A robot's blue torso looks plain from the side, and the customer wants a raised white crescent under the ribs on the right. The torso is a painted ABS shell, curved in both directions, in two halves that meet along the side. The back half comes off for service, so the crescent may lap over the seam but may be fixed only to the front half. Keep it between 1,000 and 1,100 mm above the floor, below the chest sign. It carries no load, but is wiped daily, and nothing may catch a cloth or a sleeve. The shop needs 200 a year.

Any gap under this piece would show and collect dirt, so its inside has to match the torso's double curve. Vacuum forming does that cheaply: ABS sheet is drawn over the shape of the ribs, and the crescent is routed out and painted white.

It is 2.5 mm thick, enough to read as a raised line from across a room while standing little proud of the body. The crescent spans about 95 mm fore and aft and 70 mm in height.

The router cuts the outline square to one plane, turned 60 degrees from the front. That faces the middle of the piece, so a single set-up trims the whole edge. The inside stands 0.15 mm off the torso for the adhesive, which needs no holes or screws. The rear tip laps about 20 mm over the seam and is left unbonded there.

The crescent's outer edge stands 2.65 mm proud of the torso, and left sharp it could catch a cloth or a sleeve. So that edge has a radius of 1 mm all round, cut after the outline and before painting.

The part in FreeCAD (millimetres):

```python
"""Right trim.

The origin lies straight under the middle of the shoulders, 1,042 mm above the floor; y points up, and z out of the body, 60 degrees from the front.
"""

import math
import FreeCAD as App
import Part
from FreeCAD import Vector

SPOKES = 32  # points round a section
BOND = 0.15
LEAN = 12  # the torso leans back, and is parted along that lean
SHOULDER = Vector(184, 120, 1215)
TORSO_PLANE = App.Placement(Vector(0, SHOULDER.y, SHOULDER.z), App.Rotation(Vector(1, 0, 0), -LEAN))
TORSO = [  # in the leaning axes, from the shoulders
    (-375, 102, -79, 103, 0, 2),
    (-340, 102, -77, 98, 0, 2),
    (-305, 102, -75, 92, 0, 2),
    (-260, 103, -73, 91, 0, 2.1),
    (-210, 108, -74, 98, 0, 2.4),
    (-160, 117, -80, 108, 0, 2.7),
    (-110, 126, -90, 116, 0, 3),
    (-60, 132, -101, 119, 0, 3.2),
    (-20, 135, -98, 116, 0, 3.3),
    (10, 135, -83, 110, 0, 3.2),
    (35, 128, -63, 103, 0, 2.9),
    (52, 112, -49, 96, 0, 2.6),
    (68, 82, -38, 88, 0, 2.3),
    (85, 57, -31, 77, 0, 2.1),
    (102, 51, -29, 71, 0, 2),
]
TORSO_DRAFT = 0.06
TRIM = [(18, 1042), (28, 1045), (54, 1059), (92, 1078), (112, 1084), (110, 1066), (88, 1044), (54, 1024), (28, 1016), (18, 1024)]  # y and z
TRIM_THICK, TRIM_FACES = 2.5, 60  # degrees from the front
TRIM_ROUND = 1  # radius of the outer edge, so that no cloth or sleeve catches


def eased(rows, count):
    """Rows at even steps on smooth curves through the given ones."""
    steps = [math.dist(a[:4], b[:4]) for a, b in zip(rows, rows[1:])]
    rates = [[(v - u) / h for u, v in zip(a, b)] for a, b, h in zip(rows, rows[1:], steps)]
    slopes = [rates[0], *([(p * g + q * h) / (h + g) for p, q in zip(a, b)] for a, b, h, g in zip(rates, rates[1:], steps, steps[1:])), rates[-1]]
    out = []
    for i in range(count):
        s, k = i * sum(steps) / (count - 1), 0
        while k < len(steps) - 1 and s > steps[k]:
            s, k = s - steps[k], k + 1
        t, h = s / steps[k], steps[k]
        out.append([(1 + 2 * t) * (1 - t) ** 2 * a + t * (1 - t) ** 2 * h * p + t * t * (3 - 2 * t) * b + t * t * (t - 1) * h * q
                    for a, b, p, q in zip(rows[k], rows[k + 1], slopes[k], slopes[k + 1])])
    return out


def oval(n):
    """Points round a unit superellipse."""
    turns = [(math.cos(k * math.tau / SPOKES), math.sin(k * math.tau / SPOKES)) for k in range(SPOKES)]
    return [(c / (r := (abs(c) ** n + abs(s) ** n) ** (1 / n)), s / r) for c, s in turns]


def level_rings(rows, count, x=0, draft=0):
    """Level sections, each starting at the front; with draft, both halves lean in from the widest line."""
    return [[Vector(x + half * s * (1 - draft * abs(c) * (1 - abs(c))), mid - c * (mid - front if c > 0 else back - mid), z) for c, s in oval(n)]
            for z, half, front, back, mid, n in eased(rows, count)]


def inset_rings(rings, inset):
    """The sections moved inward, square to the surface."""
    out, last = [], len(rings) - 1
    for k, ring in enumerate(rings):
        before, after = rings[max(k - 1, 0)], rings[min(k + 1, last)]
        normals = [(ring[(j + 1) % SPOKES] - ring[j - 1]).cross(after[j] - before[j]).normalize() for j in range(SPOKES)]
        points = [p - n * inset for p, n in zip(ring, normals)]
        if k in (0, last):
            square = (ring[SPOKES // 4] - ring[0]).cross(ring[SPOKES // 2] - ring[0]).normalize()
            middle = sum(points, Vector()) * (1 / SPOKES)
            points = [p + square * (middle - p).dot(square) for p in points]
        out.append(points)
    return out


def lofted(rings, inset=0):
    wires = []
    for ring in inset_rings(rings, inset):
        curve = Part.BSplineCurve()
        curve.interpolate(Points=ring, PeriodicFlag=True, Parameters=[float(k) for k in range(SPOKES + 1)])
        wires.append(Part.Wire([curve.toShape()]))
    return Part.makeLoft(wires, True, False, False, 8)


TORSO_RINGS = [[TORSO_PLANE.multVec(p) for p in ring] for ring in level_rings(TORSO, 36, draft=TORSO_DRAFT)]


def torso(inset=0):
    return lofted(TORSO_RINGS, inset)


def within(plane, solid):
    """A solid as seen from a plane's own axes."""
    return solid.transformed(plane.inverse().toMatrix())


def spot(body, inside, way):
    """Where a line from inside leaves a body."""
    line = Part.makeLine(inside, inside + way * 500)
    return max((v.Point for v in body.common(line).Vertexes), key=lambda p: p.dot(way))


TRIM_PLANE = App.Placement(
    Vector(0, SHOULDER.y, TRIM[0][1]),
    App.Rotation(Vector(0, 0, 1), TRIM_FACES) * App.Rotation(Vector(1, 0, 0), 90),
)


def trim_outline():
    body, to_local = torso(), TRIM_PLANE.inverse()
    points = [to_local.multVec(spot(body, Vector(0, y, z), Vector(1, 0, 0))) for y, z in TRIM]
    crescent = Part.BSplineCurve()
    crescent.interpolate(Points=[Vector(p.x, p.y, 0) for p in points], PeriodicFlag=True)
    return Part.Face(Part.Wire([crescent.toShape()]))


def make_left_trim():
    """The raised crescent under the ribs."""
    trim = trim_outline().extrude(Vector(0, 0, 200))
    trim = trim.common(within(TRIM_PLANE, torso(-BOND - TRIM_THICK)))
    trim = trim.cut(within(TRIM_PLANE, torso(-BOND)))
    outer = max(trim.Faces, key=lambda f: f.CenterOfMass.z)
    return trim.makeFillet(TRIM_ROUND, outer.Edges)


part = make_left_trim()

result = part.mirror(Vector(0, 0, 0), Vector(1, 0, 0))
Part.show(result)
```
